Please design the sheet for a servo motor's stator core, 110 mm long when stacked. The origin is the motor axis.

An eight-pole magnet rotor, 74.8 mm in diameter, turns inside at 3,000 rpm. It puts about 0.8 T in the gap; leave 0.6 mm of running clearance. Twelve coils each sit on their own tooth. A coil has 25 turns of two 1.12 mm enamelled wires, laid by a needle that needs a 3 mm slot mouth. Allow 0.5 mm of insulation on the slot walls.

The stack sits in an aluminium housing with a 128 mm bore. The housing can be heated to 180 °C for fitting and must still grip at 120 °C. Moulded end pieces locate by six 2.6 mm pegs on a 118 mm circle, on tooth centrelines every 60°, and need 0.2 mm of room all round.

The winding runs near 100 °C. We build 5,000 motors a year.

Eight poles at 3,000 rpm make the flux alternate at 200 Hz, so iron loss chooses the sheet: 0.35 mm M270-35A. Eddy loss follows thickness squared; 0.5 mm would double it. A stack takes 314 sheets, or 1.57 million a year, which pays for a progressive die.

The bore is 76 mm. Teeth are 10.5 mm wide; each gathers flux from 19.9 mm of bore, so it carries 0.8 × 19.9 / 10.5 = 1.5 T. About 6.6 mm of yoke remains behind the slots.

Parallel tooth sides leave about 79 mm² for each coil side, after insulation and the needle's path. Fifty enamelled wires of about 1.2 mm need 72 mm² laid square.

The outside is 128.22 mm. That interference leaves 0.07 mm at 120 °C, and the heated housing still slips over. Six 3 mm holes give the pegs their room and serve as pilots in the die.

The model, in build123d:

```python
"""Stator lamination."""

from math import cos, radians, sin
from build123d import *

STATOR_D = 128
STATOR_BORE = 76
STATOR_SHEET_T = 0.35  # thin, low-loss sheet, as its flux alternates at 200 Hz
SHRINK = 0.22  # the housing is heated to 180 C to take the stack, and grips it up to 170 C
TEETH, TOOTH_W, SLOT_MOUTH = 12, 10.5, 3
TIP_TOP, FLANK_START, SLOT_FLOOR, SLOT_R = 39.2, 40.5, 55.5, 1
PEG_CIRCLE = 118
PEG_HOLE_D = 3
PEGS = 6


def polar(radius, angle):
    return radius * cos(radians(angle)), radius * sin(radians(angle))


def turned(point, angle):
    c, s = cos(radians(angle)), sin(radians(angle))
    return point[0] * c - point[1] * s, point[0] * s + point[1] * c, *point[2:]


def outline(points, plane=Plane.XY):
    """A closed outline; a third number rounds that corner."""
    with BuildSketch(plane) as sketch:
        with BuildLine():
            Polyline(*[p[:2] for p in points], close=True)
        make_face()
        for radius in sorted({p[2] for p in points if len(p) > 2}):
            corners = [Vector(p[:2]) for p in points if p[2:] == (radius,)]
            fillet([v for v in sketch.vertices() if any((Vector(v) - c).length < 1e-4 for c in corners)], radius)
    return sketch.sketch


HALF_SLOT = 180 / TEETH


def slot_side():
    """One side of a slot that lies along +x: mouth, tip, flank and floor."""
    return [(TIP_TOP, -SLOT_MOUTH / 2), turned((FLANK_START, TOOTH_W / 2), -HALF_SLOT), turned((SLOT_FLOOR, TOOTH_W / 2), -HALF_SLOT), (SLOT_FLOOR / cos(radians(HALF_SLOT)), 0)]


def slot(angle):
    tip, flank, corner, apex = slot_side()
    side = [(STATOR_BORE / 2 - 1.5, tip[1], 0.3), (*tip, 0.3), (*flank, SLOT_R), (*corner, SLOT_R)]
    return [turned(p, angle) for p in (*side, (*apex, SLOT_R), *[(x, -y, r) for x, y, r in reversed(side)])]


SLOTS = [slot(HALF_SLOT * (2 * k + 1)) for k in range(TEETH)]
PEG_PLACES = [polar(PEG_CIRCLE / 2, 360 / PEGS * k) for k in range(PEGS)]

with BuildPart() as lamination:
    with BuildSketch():
        Circle((STATOR_D + SHRINK) / 2)
        Circle(STATOR_BORE / 2, mode=Mode.SUBTRACT)
        with PolarLocations(0, TEETH):
            add(outline(SLOTS[0]), mode=Mode.SUBTRACT)
        with Locations(*PEG_PLACES):
            Circle(PEG_HOLE_D / 2, mode=Mode.SUBTRACT)
    extrude(amount=STATOR_SHEET_T)

result = lamination.part
```
